Design the holder for tape rolls with 32 mm cardboard cores, 5 to 25 mm wide, up to 110 mm and 150 g, changed by hand. A ring carries it round a wire harness at 500 rpm, 73 mm from the centre: 0.15 x 0.073 x 52.4² = 30 N outward.

It turns on a fixed 6 mm axle, in a bush 8 mm outside and 10 long. Heights count from the arm behind. A brake washer 18 mm across ends at 2 mm; the holder turns its two opposite tabs, 3 mm wide and 11 mm from the axis, which reach 5.5 mm. On it stands a spring, 14 mm outside, 11 inside, 12 long. A screw presses the holder back through a 12 x 1.6 mm washer. With this washer's front at 14.6 mm the spring must be 8.5 mm long; from there the screw backs out 2.8 mm. 200 a year, among lint.

Barbed fingers and a grooved back would need a costly mould, so the chuck is printed in PA12.

Three fingers stand on a 50 mm disc. At the disc they have 0.2 mm of play in the core; toward the barbs they grow to 0.35 mm oversize and grip it. The barbs start 26 mm from the disc, which leaves a 25 mm roll 1 mm. Beyond them the tips taper over 10 mm, so the roll slides on by hand. A ridge on each finger bites 0.45 mm into the cardboard next to the disc, where even a 5 mm roll sits. Two ribs stiffen each finger against the 30 N.

In the back, a groove 7.5 mm deep takes the spring. The front washer sits 10 mm above the back, which gives the 8.5 mm spring length. A 2 mm shroud keeps tape out of the brake. Its slots still hold the tabs when the screw is backed out and the disc has left them. The bush's seat is printed at 7.6 mm and reamed to 8 H7 for the press fit. Prints in PA12 stray by some 0.3 mm: a seat printed at the full 8 mm can come out at 8.3 mm, which leaves the reamer nothing to cut and the bush loose, while one printed at 7.6 mm comes out at 7.9 mm at most and still leaves it 0.1 mm.

The model, in OpenSCAD:

```openscad
// Spare chuck. Z = 0 is the disc's back, 3 mm in front of the arm with the screw in and 5.8 mm with it backed out.

$fn = 96;
eps = 0.01;

DRILL_POINT = 0.3;  // length of a 118 degree point over its diameter
CHUCKS = [[38, 36.5], [32, 41]];  // core and height of each chuck
TAPE_W = 25;
DISC_D = 50;
DISC_T = 3.5;
DISC_EDGE = 0.8;
HUB_D = 17;
HUB_H = 12.5;
HUB_EDGE = 1;
SHROUD_D = 22;
SHROUD_H = 2;
FINGER_W = 13.5;
FINGER_T = 2.4;
FINGER_TIP_T = 1.8;
FINGER_TIP_R = 3;
FINGER_PLAY = 0.2;   // in the core, at the finger's root
FINGER_GRIP = 0.35;  // in the core, under the finger's barb
BARB_Z = DISC_T + TAPE_W + 1;
BARB_H = 0.6;
BARB_RAMP = 1.5;
RIB_T = 1.8;
RIB_END = 2;
// a tapered ridge on each finger bites into the cardboard core next to the disc, and drives even a narrow roll
RIDGE_W = 2;
RIDGE_BITE = 0.45;
RIDGE_L = 16;
CHUCK_AXLE_D = 6;
CHUCK_SEAT = 10;
BUSH_LIP = 1;
DRAG_POCKET = 7.5;
PRINT_PLAY = 0.6;
CHUCK_BUSH = [CHUCK_AXLE_D, 8, 10];  // wrapped bush to ISO 3547: bore, outside, length
REAM_STOCK = 0.4;  // the bush's seat is printed so much narrower, then reamed to 8 H7
DRAG_WASHER_D = 18;
PRESSURE_WASHER_T = 0.5;
HUB_WASHER_D = 12;
TAB_R = 11;
TAB_W = 3;
TAB_POCKET = [2, 2.7];
DRAG_SPRING_D = 14;
DRAG_WIRE = 1.5;

// A hole that runs from the origin down -Z.
module drill(d, depth) {
    translate([0, 0, -depth]) cylinder(d = d, h = depth + eps);
}

module drill_pointed(d, depth) {
    rotate_extrude()
        polygon([[0, -depth - DRILL_POINT * d], [d / 2, -depth], [d / 2, eps], [0, eps]]);
}

module make_sleeve(bore, outside, height) {
    difference() {
        cylinder(d = outside, h = height);
        translate([0, 0, -eps]) cylinder(d = bore, h = height + 2 * eps);
    }
}

// A disc with both rims rounded.
module rounded_disc(d, h, edge) {
    rotate_extrude()
        intersection() {
            translate([0, h / 2])
                offset(r = edge) square([d - 2 * edge, h - 2 * edge], center = true);
            square([d, h]);
        }
}

module ridge(r) {
    top = RIDGE_L * [-RIDGE_BITE, 0, RIDGE_L] / norm([RIDGE_BITE, RIDGE_L]);
    translate([r + RIDGE_BITE - RIDGE_W / 2, 0, DISC_T - eps])
        hull()
            for (p = [[0, 0, 0], top])
                translate(p) cylinder(d = RIDGE_W, h = eps, $fn = 4);
}

module finger(r, height) {
    edge = sqrt(pow(r - FINGER_T / 2, 2) - pow(FINGER_W / 2, 2));
    root = DISC_T - eps;  // sunk into the disc
    intersection() {
        union() {
            rotate_extrude()
                polygon([
                    [r - FINGER_T, root],
                    [r - FINGER_PLAY, root],
                    [r + FINGER_GRIP, BARB_Z],
                    [r + BARB_H, BARB_Z + BARB_RAMP],
                    [r - FINGER_T + FINGER_TIP_T, height],
                    [r - FINGER_T, height]
                ]);
            for (side = [0, 1])
                mirror([0, side, 0])
                    translate([0, FINGER_W / 2 + eps, 0])
                        rotate([90, 0, 0])
                            linear_extrude(RIB_T + eps)
                                polygon([
                                    [edge, root],
                                    [HUB_D / 2, root],
                                    [edge - RIB_END, BARB_Z - RIB_END],
                                    [edge, BARB_Z - RIB_END]
                                ]);
        }
        rotate([90, 0, 90])
            linear_extrude(DISC_D)
                offset(r = FINGER_TIP_R)
                    square([FINGER_W - 2 * FINGER_TIP_R, 2 * height + 1 - 2 * FINGER_TIP_R], center = true);
    }
    ridge(r);
}

// The shroud keeps tape out of the drag brake.
module shroud() {
    difference() {
        translate([0, 0, -SHROUD_H])
            make_sleeve(DRAG_WASHER_D + PRINT_PLAY, SHROUD_D, SHROUD_H + eps);
        cube([SHROUD_D + 1, TAB_W + PRINT_PLAY, 2 * SHROUD_H + 4 * eps], center = true);
    }
}

// Three ribbed fingers hold the roll's core between their barbs and the disc, and their ridges key it.
module chuck(core, height) {
    r = core / 2;
    boss = DRAG_SPRING_D - 2 * DRAG_WIRE - PRINT_PLAY;
    difference() {
        union() {
            rounded_disc(DISC_D, DISC_T, DISC_EDGE);
            translate([0, 0, DISC_T / 2])
                rounded_disc(HUB_D, HUB_H - DISC_T / 2, HUB_EDGE);
            for (a = [0, 120, 240])
                rotate([0, 0, a]) finger(r, height);
            shroud();
            translate([0, 0, -BUSH_LIP]) cylinder(d = boss, h = BUSH_LIP + eps);
        }
        // for the pressure washer's tabs
        for (side = [-1, 1])
            translate([side * (TAB_R - PRESSURE_WASHER_T / 2), 0, (TAB_POCKET[1] - eps) / 2])
                cube([TAB_POCKET[0], TAB_W + PRINT_PLAY, TAB_POCKET[1] + eps], center = true);
        translate([0, 0, HUB_H])
            drill(CHUCK_AXLE_D + PRINT_PLAY, HUB_H + BUSH_LIP + 1);
        // the bush is shut in between this lip and the hub washer
        translate([0, 0, CHUCK_SEAT])
            drill_pointed(CHUCK_BUSH[1] - REAM_STOCK, CHUCK_BUSH[2]);
        translate([0, 0, HUB_H])
            drill(HUB_WASHER_D + PRINT_PLAY, HUB_H - CHUCK_SEAT);
        translate([0, 0, -eps])
            make_sleeve(boss, DRAG_SPRING_D + PRINT_PLAY, DRAG_POCKET + eps);
    }
}

chuck(CHUCKS[1][0], CHUCKS[1][1]);
```
